Under the moving shoe of a trim die, one plate holds all the punches in place. Coordinates start at the shoe's middle, x along the strip. Eight punches 11 x 1 mm stand at x -21, y ±3.09, ±11.91, ±18.09 and ±26.91; five of 11 x 2.8 at x 21, y 0, ±15 and ±30. Their heads are 4 thick and 2 proud at each end. They get 0.01 a side in the die, and cutting pushes them up with 23 kN. Pins of 3 sit at (±49, ±34) and (7, -34), guide pins of 8 at (±41, ±50). Four springs for 16 mm holes, at (±11, ±46), seat 8 below the shoe; they strip the punches with at most 1,250 N. The stripper rises to 26.8 below the shoe. It hangs from the plate on four shoulder screws 6 x 20 at (±26, ±52), whose heads, 10 across, seat 10 below the shoe. The shoe has holes for M6 screws at (±31, ±42) and for 4 mm dowels at (0, ±54). Guide bushes, 40 in diameter at (±62.5, ±75), reach down 22. Yearly need: 40.

Cutting force goes from the punch heads straight into the shoe. The plate places the punches and holds them against the stripping pull of 1,250 N at most. It is tool steel D2, milled soft, hardened and ground on both faces; the windows and the H7 holes for pins and dowels are wire-eroded afterwards, so hardening cannot shift them. The windows match the punches without play, because any play would come off the 0.01 mm in the die. Rounds of 0.4 diameter take the punches' square corners. Two recesses, 17 x 72 and 4 deep, let the heads lie flush. At 22 thick the plate grips each punch over 18 and stays 4.8 clear of the stripper. The spring pockets are 14 deep and leave 8. Square corners would lie 16 from the guide bushes' axes, inside their radius of 20; corners of radius 14 leave 1.5. Two 4 mm dowels locate the plate, and four M6 threads take screws from the shoe.

The part in build123d (millimetres):

```python
"""Trim punch plate. Its underside lies on z = 0, and its top, at z = 22, meets the shoe.
STRIPPER_Z, UPPER_SHOE_Z and the heights worked out from them count from the press bed, with the die open."""

from build123d import *

def grid(across, along, x=0, y=0):
    """The four corners of a rectangle about (x, y)."""
    return [(x + i * across / 2, y + j * along / 2) for i in (-1, 1) for j in (-1, 1)]


def pair(across, along, x=0, y=0):
    """Two points opposite each other about (x, y)."""
    return [(x - across / 2, y - along / 2), (x + across / 2, y + along / 2)]


def row(count, pitch, middle=0):
    """Evenly spaced values about a middle."""
    return [middle + (k - (count - 1) / 2) * pitch for k in range(count)]


PITCH = {3: 0.5, 4: 0.7, 5: 0.8, 6: 1, 8: 1.25, 10: 1.5, 12: 1.75, 16: 2, 24: 3}  # ISO 261 coarse
CLEARANCE = {3: 3.4, 4: 4.5, 5: 5.5, 6: 6.6, 8: 9, 10: 11, 12: 13.5, 16: 17.5}
WIRE_RELIEF = 0.4
CENTRE = [(0, 0)]
INDEX = 14
ROW_PITCH = 15
ROWS, LEAD_ROWS = row(4, ROW_PITCH), row(5, ROW_PITCH)  # packages, and the leads between them
PILOT_Y = 34
DIE = (112, 100)
STRIPPER_Z = 92
STRIPPER_T = 18
PUNCH_PLATE_T, UPPER_SHOE_Z = 22, 140
PUNCH_PLATE_Z = UPPER_SHOE_Z - PUNCH_PLATE_T
TOOL_PLATE, TOOL_PLATE_R = (DIE[0], 120), 14  # stripper and punch plate
PUNCH_PLATE_SCREWS, PUNCH_PLATE_DOWELS, STRIPPER_BOLTS, DIE_SPRINGS = grid(62, 84), pair(0, 108), grid(52, 104), grid(22, 92)
STRIPPER_GUIDES, STRIPPER_PIN = grid(82, 100), (8, 40, 11)  # diameter, length and head
SHOULDER_L = 20
DIE_SPRING_HOLE, DIE_SPRING_FITTED, SPRING_POCKET = 16, 32, 10  # ISO 10243; four press with 810 N at touch-down, 1090 N as cutting starts and 1250 N at bottom centre
SPRING_SEAT_Z = STRIPPER_Z + STRIPPER_T - SPRING_POCKET + DIE_SPRING_FITTED
SENSE_X = 3.5 * INDEX  # a sensing pin before the first station and one behind the last watch both ends of a strip
PILOTS, SENSING_PINS = pair(2 * SENSE_X, 0, 0, PILOT_Y) + [(INDEX / 2, -PILOT_Y)], pair(2 * SENSE_X, 0, 0, -PILOT_Y)
DAMBAR_X, CROP_X = -1.5 * INDEX, 1.5 * INDEX  # stations of the trim die
RELIEF_W = 7.8
CUT_PLAY = 0.01  # a side, 5% of the strip
PUNCH_HEAD = 4
COMB = (11, 1)
CROP_PUNCH = (11, 2.8)
COMB_ROWS = [y + side * (RELIEF_W / 2 + CUT_PLAY + COMB[1] / 2) for y in ROWS for side in (-1, 1)]
TRIM_STATIONS = [(DAMBAR_X, COMB_ROWS, COMB), (CROP_X, LEAD_ROWS, CROP_PUNCH)]
ADD, CUT = Mode.ADD, Mode.SUBTRACT
STANDING, HANGING = (Align.CENTER, Align.CENTER, Align.MIN), (Align.CENTER, Align.CENTER, Align.MAX)
CALLOUTS = []  # each hole as a drawing calls it out: place, diameter, depth, kind, pitch, lead-in


def top(z, points=CENTRE):
    """Places on a face that looks up. Here and in bottom(), each place's z points out of the face."""
    return [Pos(x, y, z) for x, y in points]


def bottom(z, points=CENTRE):
    return [Pos(x, y, z) * Rot(180, 0, 0) for x, y in points]


def slab(size, z0, z1, r=0, at=CENTRE, mode=ADD, turn=0):
    """Rectangles with corners of radius r, extruded from z0 to z1."""
    with BuildSketch(Plane.XY.offset(z0)) as sketch:
        with Locations(*at):
            if r:
                RectangleRounded(size[0], size[1], r, rotation=turn)
            else:
                Rectangle(size[0], size[1], rotation=turn)
    extrude(sketch.sketch, amount=z1 - z0, mode=mode)


def bore(places, d, depth, kind="plain", pitch=0, lead=0):
    CALLOUTS.extend((place, d, depth, kind, pitch, lead) for place in places)
    with Locations(*places):
        Cylinder(d / 2, depth, align=HANGING, mode=CUT)
        if lead:
            Cone(d / 2, d / 2 + lead, lead, align=HANGING, mode=CUT)


def ream(places, d, depth, lead=0):
    """Holes to H7."""
    bore(places, d, depth, "fit", lead=lead)


def clear(places, m, depth):
    bore(places, CLEARANCE[m], depth)


def tap_through(places, m, depth, pitch=None):
    bore(places, m, depth, "thread", pitch or PITCH[m])


def window(size, z0, z1, at):
    """Eroded openings for square-cornered tools."""
    slab(size, z0, z1, at=at, mode=CUT)
    with Locations(*top(z0, [corner for point in at for corner in grid(*size, *point)])):
        Cylinder(WIRE_RELIEF / 2, z1 - z0, align=STANDING, mode=CUT)


def punch_windows(stations, t, play):
    for x, rows, (length, width) in stations:
        window((length + play, width + play), 0, t, [(x, y) for y in rows])


def stripper_bolt_seat():
    """Depth of the shoulder screws' seats in the punch plate."""
    return UPPER_SHOE_Z - STRIPPER_Z - STRIPPER_T - SHOULDER_L


def punch_plate_blank(stations):
    t = PUNCH_PLATE_T
    slab(TOOL_PLATE, 0, t, TOOL_PLATE_R)
    slab((17, 72), t - PUNCH_HEAD, t, 3.5, sorted({(x, 0) for x, _, _ in stations}), CUT)  # for the punches' heads
    ream(top(t, PILOTS + SENSING_PINS), 3, t)
    bore(top(t, PILOTS + SENSING_PINS), 5.2, PUNCH_HEAD)
    ream(top(t, STRIPPER_GUIDES), STRIPPER_PIN[0], t)
    bore(top(t, STRIPPER_GUIDES), STRIPPER_PIN[2] + 0.5, PUNCH_HEAD)
    clear(top(t, STRIPPER_BOLTS), 6, t)  # the bolts only hold the stripper up
    bore(top(t, STRIPPER_BOLTS), 10.5, stripper_bolt_seat())
    bore(bottom(0, DIE_SPRINGS), DIE_SPRING_HOLE, SPRING_SEAT_Z - PUNCH_PLATE_Z, "flat")
    ream(top(t, PUNCH_PLATE_DOWELS), 4, t)
    tap_through(top(t, PUNCH_PLATE_SCREWS), 6, t)


with BuildPart() as plate:
    punch_plate_blank(TRIM_STATIONS)
    punch_windows(TRIM_STATIONS, PUNCH_PLATE_T, 0)

result = plate.part
```
